A hardened, polished hourglass worm (single start, right-hand, module 2.5, pitch diameter 24 mm) turns this wheel, which passes the torque to a hollow steel sun gear on the same axis; together they raise a robot's climbing arms. The worm's axis is 39.5 mm from the wheel's, the sun has 31 teeth of module 1.25 that run right through the wheel's place, and the case leaves a 62 mm bore with 18.4 mm between its faces. Expect 81 N·m in steady work and 160 N·m in a fall, in grease, and plan for 120 wheels a year.

With the centre distance given, the wheel has (2 x 39.5 - 24) / 2.5 = 22 teeth. They lean by 6 degrees, the worm's lead angle. The tips reach 60 mm diameter, 1 mm clear of the case all round.

A worm slides along the teeth under load, so the wheel is phosphor bronze, which runs well on hard steel. At 27.5 mm radius the teeth carry 81 / 0.0275 = 2.9 kN, and twice that in a fall. I therefore use nearly all the width there is: 18 mm, with 0.2 mm free on each side.

The sun's teeth leave little room for a hub. A keyway 3.3 mm deep outside them would leave about half a millimetre under the wheel's own teeth. Instead the bore is broached to fit the sun's 31 teeth and drives them all round, and 3.6 mm of bronze remains at the thinnest place. The blank is turned from bar, and the outer teeth are hobbed.

The part in FreeCAD (millimetres):

```python
"""Flipper wheel."""

import math
import FreeCAD as App
import Part
from FreeCAD import Vector

WORM_MODULE = 2.5
WORM_PD = 24
BACKLASH = 0.14
FLIPPER_TEETH = 22
FLIPPER_WHEEL_W = 18
PLANET_MODULE = 1.25
FLIPPER_SUN = 31


def polar(r, angle, z=0):
    return Vector(r * math.cos(math.radians(angle)), r * math.sin(math.radians(angle)), z)


def lead_angle(module, worm_pd):
    return math.degrees(math.atan(module / worm_pd))


def half_tooth(module, teeth, r, backlash=0):
    """The angle from the middle of a 20 degree involute tooth to its flank, at radius r."""
    pitch, pressure = module * teeth / 2, math.radians(20)
    roll = math.acos(min(pitch * math.cos(pressure) / r, 1))
    return math.degrees((math.pi * module / 2 - backlash) / (2 * pitch) + math.tan(pressure) - pressure - math.tan(roll) + roll)


def flank(points):
    curve = Part.BSplineCurve()
    curve.interpolate(points)
    return curve.toShape()


def gear_teeth(module, teeth, start, end, helix):
    """An involute gear, with a tooth on +x half way up."""
    pitch = module * teeth / 2
    root, tip = pitch - 1.25 * module, pitch + module
    height = end - start
    twist = math.degrees(height * math.tan(math.radians(helix)) / pitch)
    radii = [root, *(pitch + k * module / 2 for k in (-1, 0, 1)), tip]
    edges = []
    for k in range(teeth):
        a = 360 * k / teeth - twist / 2
        rise, fall = ([polar(r, a + way * half_tooth(module, teeth, r, BACKLASH), start) for r in radii] for way in (-1, 1))
        next_root = polar(root, a + 360 / teeth - half_tooth(module, teeth, root, BACKLASH), start)
        edges += [flank(rise), Part.makeLine(rise[-1], fall[-1]), flank(fall[::-1]),
                  Part.makeLine(fall[0], next_root)]

    spine = Part.Wire([Part.makeLine(Vector(0, 0, start), Vector(0, 0, end))])
    guide = Part.makeHelix(360 / twist * height, height, 1)
    guide.translate(Vector(0, 0, start))
    sweep = Part.BRepOffsetAPI.MakePipeShell(spine)
    sweep.setAuxiliarySpine(Part.Wire(guide.Edges), True, 0)
    sweep.add(Part.Wire(edges))
    sweep.build()
    sweep.makeSolid()
    return sweep.shape()


def stage_teeth(teeth, below, above, backlash):
    """The outline of a gear of the planetary stages, with a tooth on +x; it reaches so many modules below and above its pitch circle."""
    pitch = PLANET_MODULE * teeth / 2
    root, tip = pitch - below * PLANET_MODULE, pitch + above * PLANET_MODULE

    def point(r, k, way):
        return polar(r, 360 * k / teeth + way * half_tooth(PLANET_MODULE, teeth, r, backlash))

    edges = []
    for k in range(teeth):
        arcs = [
            [point(r, k, -1) for r in (root, pitch, tip)],
            [point(tip, k, -1), polar(tip, 360 * k / teeth), point(tip, k, 1)],
            [point(r, k, 1) for r in (tip, pitch, root)],
            [point(root, k, 1), polar(root, 360 * (k + 0.5) / teeth), point(root, k + 1, -1)],
        ]
        edges += [Part.Arc(*points).toShape() for points in arcs]
    return Part.Face(Part.Wire(edges))


def sun_spline(sun):
    return stage_teeth(sun, 0.5, 1.1, 0)


def worm_wheel(teeth, width):
    return gear_teeth(WORM_MODULE, teeth, -width / 2, width / 2, lead_angle(WORM_MODULE, WORM_PD))


wheel = worm_wheel(FLIPPER_TEETH, FLIPPER_WHEEL_W)
spline = sun_spline(FLIPPER_SUN).extrude(Vector(0, 0, FLIPPER_WHEEL_W))
spline.translate(Vector(0, 0, -FLIPPER_WHEEL_W / 2))

result = wheel.cut(spline)
Part.show(result)
```
